The glowing eyes of a toy robot sit behind this pane, which also lets an infrared receiver see the handset. The middle of the window's lower edge is the datum. The window is about 31.6 mm wide there, 32.4 mm at 9 mm up and 23.2 mm at its top, 12.9 mm up. The helmet wall is 1.5 mm thick and curves back about 7 mm from the centre to the window's sides. Two 3 mm LEDs point forward 8.5 mm either side of centre, 6 mm up, with their flanges 9.4 mm behind the front of the helmet. The receiver is 6 mm wide, centred 3 mm up. The pane goes in from behind and must not be pushed out forward. Quantity: 100,000 a year.

Light and infrared both have to pass, and the pane is exposed to knocks, so it is translucent blue polycarbonate, injection moulded.

The pane follows the helmet's curve, 0.2 mm below its surface, with about 0.2 mm of gap round its edge. It is 2.6 mm thick, so it fills the opening and still has material behind the helmet's wall. A flange 18 mm wide and 1.2 mm thick overlaps the window's top and bottom edges by about 1.5 mm and stops the pane from coming out forward. Glue holds it in.

The lamps and receiver are carried by the same piece, so the eyes can be built and tested before the head is closed. Two sockets, 5.4 mm outside with 3.1 mm bores, reach back to the LEDs' flanges. Two ribs 6.2 mm apart hold the receiver between them. The tint must be checked for infrared.

CAD program (build123d, mm):

```python
"""Visor, drawn in its place on the robot: z is up from the floor, and the front faces -y.

The middle of the window's lower edge is at x = 0, y = -28.6, z = 268.5.
"""

import math
from bisect import bisect
from functools import cache
from itertools import accumulate
from build123d import *

WALL = 1.5
DRAFT = 1.2  # degrees, on the shells
X, Y, Z = Vector(1, 0, 0), Vector(0, 1, 0), Vector(0, 0, 1)
FRONT, BACK = -1, 1  # halves that part at y = 0
HELMET = [(250.5, -13.5, 13.5, 25, 13, 2.2), (256, -16, 16, 28.3, 17, 2.2), (262, -18.3, 18.3, 29.3, 21, 2.3), (269, -20, 20, 28.5, 23.5, 2.5),
          (277, -21, 21, 27, 24, 2.6), (299, -20.8, 20.8, 26, 23.5, 2.5)]


def section(s, u0, u1, high, n, tilt, lean, along, across, way):
    """Half an outline of a loft, from a little behind the parting plane."""
    half, steps = (u1 - u0) / 2, 16
    lean = min(lean * high, 0.6 * half)
    turns = [(math.cos(k * math.pi / 400), math.sin(k * math.pi / 400) ** (2 / n) * (0 < k < 400)) for k in range(401)]
    fine = [(u0 + half + (half - lean * rise) * math.copysign(abs(turn) ** (2 / n), turn), (high + 1) * rise - 1) for turn, rise in turns]
    run = [0, *accumulate(map(math.dist, fine, fine[1:]))]
    spots = [(bisect(run, d := run[-1] * k / steps) - 1, d) for k in range(1, steps)]
    flat = [fine[0], *([p + (q - p) * (d - run[i]) / (run[i + 1] - run[i]) for p, q in zip(fine[i], fine[i + 1])] for i, d in spots), fine[-1]]
    points = [along * (s + tilt * h) + across * u + way * h for u, h in flat]
    ends = [((way + along * tilt) * (high + 1) * up - across * lean).normalized() * (run[-1] / steps) for up in (1, -1)]
    return Wire([Edge.make_spline(points, ends, parameters=list(range(steps + 1)), scale=False), Edge.make_line(points[-1], points[0])])


def closed(row, depth, how):
    """Rows that close the end of a loft over depth: a "dome", a "barrel" about its width, an "arch" about its depth, or "flat" with a rounded edge."""
    s, u0, u1, high, n = row
    u, rows = (u0 + u1) / 2, []
    for f in (0.12, 0.2, 0.3, 0.4, 0.5, 0.6, 0.7, 0.8, 0.87, 0.93, 0.97, 0.99, 1):
        wide, deep = {"dome": (f, f), "barrel": (1, f), "arch": (f, 1 - (1 - f) ** 3 * 0.6), "flat": (1, 1)}[how]
        edge = abs(depth) * (1 - f) * (how == "flat")
        rows.append((s + depth * (1 - math.sqrt(1 - f * f)), u + (u0 - u) * wide + edge, u + (u1 - u) * wide - edge, high * deep - edge, n))
    return rows


def even(rows, count=26):
    """Rows at even steps, on curves that pass through the given ones and never overshoot them."""
    steps = [math.hypot(b[0] - a[0], max(abs(q - p) for p, q in zip(a[1:4], b[1:4]))) for a, b in zip(rows, rows[1:])]
    rates = [[(q - p) / h for p, q in zip(a, b)] for a, b, h in zip(rows, rows[1:], steps)]
    slopes = [rates[0], *([2 * p * q / (p + q) if p * q > 0 else 0 for p, q in zip(a, b)] for a, b in zip(rates, rates[1:])), rates[-1]]
    out = []
    for i in range(count):
        s, k = i * sum(steps) / (count - 1), 0
        while k < len(steps) - 1 and s > steps[k]:
            s, k = s - steps[k], k + 1
        t, h = s / steps[k], steps[k]
        out.append([(1 + 2 * t) * (1 - t) ** 2 * a + t * (1 - t) ** 2 * h * p + t * t * (3 - 2 * t) * b + t * t * (t - 1) * h * q
                    for a, b, p, q in zip(rows[k], rows[k + 1], slopes[k], slopes[k + 1])])
    return out


def lofted(rows, along, across, way, inset=0, start=None, end=None):
    """The half toward `way` of a smooth body through rows; with inset, the room inside it. start and end: (depth, how it closes)."""
    rows = [(s, u0 + inset, u1 - inset, (plus if sum(way) > 0 else minus) - inset, n) for s, u0, u1, minus, plus, n in rows]
    for step, how in ((1, start), (-1, end)):
        first, *rest = rows[::step]
        first = (first[0] + step * inset, *first[1:])
        rows = ((closed(first, step * max(how[0] - inset, 1), how[1]) if how else [first]) + rest)[::step]
    rows, slope = even(rows), math.tan(math.radians(DRAFT))
    first, last, wires = rows[0][0], rows[-1][0], []
    for row in rows:
        wires.append(section(*row, slope * (1 - 2 * (row[0] - first) / (last - first)), slope, along, across, way))
    return Solid.make_loft(wires)


def rod(start, end, d, d_end=None):
    """A cylinder, or a cone, between two points."""
    start, end = Vector(start), Vector(end)
    at, length = Plane(start, z_dir=end - start), (end - start).length
    return Solid.make_cylinder(d / 2, length, at) if d_end in (None, d) else Solid.make_cone(d / 2, d_end / 2, length, at)


def spot(way, u, v, h):
    """The point u, v of a sketch square to `way` (y, z across x; x, z across y; x, y across z), h along `way`."""
    return (Vector(0, u, v) if way.X else Vector(u, 0, v) if way.Y else Vector(u, v, 0)) + way * h


def rect(u0, u1, v0, v1):
    return [(u0, v0), (u1, v0), (u1, v1), (u0, v1)]


def whole(half):
    """An outline from its half at u >= 0."""
    return half + [(-u, v) for u, v in half[::-1] if u]


def grown(outline, by):
    """An outline moved outward."""
    turn = math.copysign(1, sum(a[0] * b[1] - a[1] * b[0] for a, b in zip(outline, outline[1:] + outline[:1])))
    out = []
    for k, p in enumerate(outline):
        normals = [Vector(b[1] - a[1], a[0] - b[0]).normalized() * turn for a, b in ((outline[k - 1], p), (p, outline[(k + 1) % len(outline)]))]
        step = (normals[0] + normals[1]) * (by / (1 + normals[0].dot(normals[1])))
        out.append((p[0] + step.X, p[1] + step.Y))
    return out


def prism(outline, way, h0, h1, draft=0, r=0):
    """An outline with corners of radius r, drawn from h0 to h1 along `way`, and growing by its draft as it goes."""
    def wire(h, by):
        line = Wire.make_polygon([spot(way, u, v, h) for u, v in grown(outline, by)])
        return line.fillet_2d(r + by, line.vertices()) if r else line
    if not draft:
        return Solid.extrude(Face(wire(h0, 0)), way * (h1 - h0))
    return Solid.make_loft([wire(h0, 0), wire(h1, abs(h1 - h0) * math.tan(math.radians(draft)))], ruled=True)


def peg(at, way, h0, h1, d, draft=0):
    """A round of d at h0 that grows by its draft toward h1."""
    return rod(spot(way, *at, h0), spot(way, *at, h1), d, d + 2 * abs(h1 - h0) * math.tan(math.radians(draft)))


def tube(at, way, h0, h1, d, bore, draft=0):
    return peg(at, way, h0, h1, d, draft) - peg(at, way, min(h0, h1) - 1, max(h0, h1) + 1, bore)


def lamp_socket(at, way, h0, h1):
    """A socket for a 3 mm LED whose flange seats at h0."""
    return tube(at, way, h0, h1, 5.4, 3.1, 0.6)


VISOR = whole([(15.8, 268.5), (16.2, 277.5), (11.6, 281.4)])
EYES, EYE_SEAT = [(-8.5, 274.5), (8.5, 274.5)], 18
RECEIVER_AT = {FRONT: (19, 271.5), BACK: (19.2, 276)}  # depth from y = 0, and height, of the robot's two receivers; this piece holds the front one


@cache
def helmet(side, inset=0):
    return lofted(HELMET, Z, X, Y * side, inset, None, (17, "dome"))


def receiver_ribs(side):
    depth, z = RECEIVER_AT[side]
    return [prism(rect(s * 3.1, s * 4.3, z - 3, z + 3), Y * side, depth, 40, 0.6) for s in (1, -1)]


way = -Y
with BuildPart() as visor:
    add(prism(grown(VISOR, -0.3), way, EYE_SEAT, 40, -0.6, 0.8) & helmet(FRONT, 0.2))
    add(prism(rect(-9, 9, 267, 282.8), way, 12, 40) & helmet(FRONT, WALL + 0.1))  # flange behind the window
    holders = [*(lamp_socket(at, way, EYE_SEAT, 40) for at in EYES), *receiver_ribs(FRONT)]
    add(helmet(FRONT, WALL + 1.3).cut(*holders), mode=Mode.SUBTRACT)

result = visor.part
```
